This conductor links the plug-in contact of a 12 kV breaker truck to the middle one of three busbars, at up to 1,000 A and 20 kA for 1 s. With y from the row's front and z from the floor, the truck's sprung jaws close on a 10 mm thick blade at z = 850 and reach back to y = 758, where they need 18 mm of grip; a resin block holds the conductor between y = 780 and 802. The busbar, 60 x 10 mm, lies at y = 775 with its underside at z = 1,275 and takes an M12 screw from above, a further bar may be bolted to the conductor's back at z = 1,210, and both the lower busbar's edge at y = 805 and an earthed wall at y = 1,075 must stay 125 mm away. Output is 320 a year.

A 40 x 10 mm copper bar carries 1,000 A at 2.5 A/mm², and its own end can be the 10 mm blade for the jaws. One bent bar therefore replaces a contact, a riser and the joints between them.

The blade starts at y = 740. Sprung jaws can't ride up onto a square end, so both its wide edges are rounded to 3 mm as a lead-in. Jaws that end at y = 758 then grip only 15 mm of flat blade, 3 mm too little, so the truck's designer is asked to let them reach 3 mm further back, to y = 761, where they grip 18 mm. That leaves them 19 mm short of the resin. The bar can't start further forward instead: its end is only 120 mm from the earthed shutter that closes in front of it when the truck is out, and 120 mm is the least air for the 75 kV impulse that this switchgear must stand. The bar runs back to y = 940, up, and forward again under the busbar. At y = 940 it has 130 mm of air both to the lower busbar's edge and to the earthed wall. That holds for the conductor alone: a further bar, 10 mm thick, and the 10.5 mm head and washer of its screw reach back to y = 965.5, which leaves 109.5 mm to the wall, 15.5 mm too little. Where such a bar is fitted, the wall's designer is asked to set the wall 16 mm further back, at y = 1,091, which leaves 125.5 mm; with the wall at y = 1,075, no further bar may be bolted on. The two bends have a 15 mm inside radius, 1.5 times the thickness.

Threads M12 in the top lap and in the riser at z = 1,210 save nuts that nobody could hold in there. The blade is silvered, and the rest is coated with epoxy except at the laps and in the resin block, whose slot leaves only 0.1 mm a side.

The model, in CadQuery:

```python
"""Middle bus stab."""

import cadquery as cq

BAR_T = 10
BAR_R = 15
STAB_W = 40
BAR_END = 20
CONTACT_Z = (575, 850)
CONTACT_TIP = 740
LEAD_IN_R = 3  # on the wide edges of the blade's end, for the truck's jaws
BUS_Y, BUS_Z, DROPPER_Y, TAP_DROP = 775, (1060, 1280, 1500), 940, 70

phase = 1
width = STAB_W

z = BUS_Z[phase] - BAR_T
bottom, top = CONTACT_Z[1] - BAR_T / 2, z + BAR_T / 2
inside, outside = DROPPER_Y - BAR_T / 2, DROPPER_Y + BAR_T / 2
bend_y = inside - BAR_R
bend_z0, bend_z1 = bottom + BAR_T + BAR_R, top - BAR_T - BAR_R

# From an upper contact to the underside of its busbar.
bar = (
    cq.Workplane("YZ")
    .moveTo(CONTACT_TIP, bottom)
    .lineTo(bend_y, bottom)
    .tangentArcPoint((outside, bend_z0), relative=False)
    .lineTo(outside, bend_z1)
    .tangentArcPoint((bend_y, top), relative=False)
    .lineTo(BUS_Y - BAR_END, top)
    .lineTo(BUS_Y - BAR_END, top - BAR_T)
    .lineTo(bend_y, top - BAR_T)
    .tangentArcPoint((inside, bend_z1), relative=False)
    .lineTo(inside, bend_z0)
    .tangentArcPoint((bend_y, bottom + BAR_T), relative=False)
    .lineTo(CONTACT_TIP, bottom + BAR_T)
    .close()
    .extrude(width / 2, both=True)
    .faces("<Y")
    .edges("|X")
    .fillet(LEAD_IN_R)
)

bus_hole = cq.Workplane("XY", origin=(0, BUS_Y, z)).circle(12 / 2).extrude(BAR_T, both=True)
tap_hole = (
    cq.Workplane("XZ", origin=(0, DROPPER_Y, BUS_Z[phase] - TAP_DROP))
    .circle(12 / 2)
    .extrude(BAR_T, both=True)
)

result = bar.cut(bus_hole).cut(tap_hole)
```
